A control box on a cart is a channel of 2 mm sheet, 500 mm wide and 178 mm high outside, with 2 mm inner bend radii and a roof plate welded on top. This part closes its front end and holds a removable 3 mm switch panel with a soft seal. Measured from the middle of the underside, the panel's six M6 screws stand at 0 and 236 mm to each side, 14 and 164 mm up. The switches and the gauge behind the panel reach 210 mm to each side and from 81 to 151 mm up, and must pass when the panel is taken off with its wiring. Floors nearby are hosed. Volume: 40 a year.

The panel's screws need threads that survive repeated opening, and the 2 mm sheet of the box is too thin for them. A 6 mm S235 plate gives M6 six full turns without nuts.

It fills the channel at 496 x 176 mm. Its lower corners are cut off by 2.5 mm to clear the bends, and it is welded in all round.

The opening is 452 x 130 mm, from 24 to 154 mm up, so the gauge's nut passes with 3 mm to spare. That leaves a rim of at least 22 mm, with at least 10 mm from each screw's centre to the opening, as a flat face for the seal.

One laser cut makes outline and opening. The six holes are drilled and tapped, and the frame is painted with the box.

The part in CadQuery (millimetres):

```python
"""Panel frame."""

import cadquery as cq

ENDS = (1, -1)
BOX_W, BOX_H = 500, 178
BOX_T = 2
BOX_R = 2
BOX_END_T = 6
SCREW_RIM = 14
PANEL_SCREWS = [(s * (BOX_W / 2 - SCREW_RIM), BOX_H / 2 + e * (BOX_H / 2 - SCREW_RIM)) for s in (-1, 0, 1) for e in ENDS]
FRAME_RIM = 24


def box_end():
    """Fills the channel; x across the box, y up from its underside."""
    return (
        cq.Workplane("XY", origin=(0, BOX_T, 0))
        .box(BOX_W - 2 * BOX_T, BOX_H - BOX_T, BOX_END_T, centered=(True, False, False))
        .edges("|Z")
        .edges("<Y")
        .chamfer(BOX_R + 0.5)
    )


window = (
    cq.Workplane("XY", origin=(0, BOX_H / 2, 0))
    .rect(BOX_W - 2 * FRAME_RIM, BOX_H - 2 * FRAME_RIM)
    .extrude(BOX_END_T)
    .edges("|Z")
    .fillet(8)
)

result = (
    box_end()
    .cut(window)
    .faces(">Z")
    .workplane(origin=(0, 0, 0))
    .pushPoints(PANEL_SCREWS)
    .hole(6)
)
```
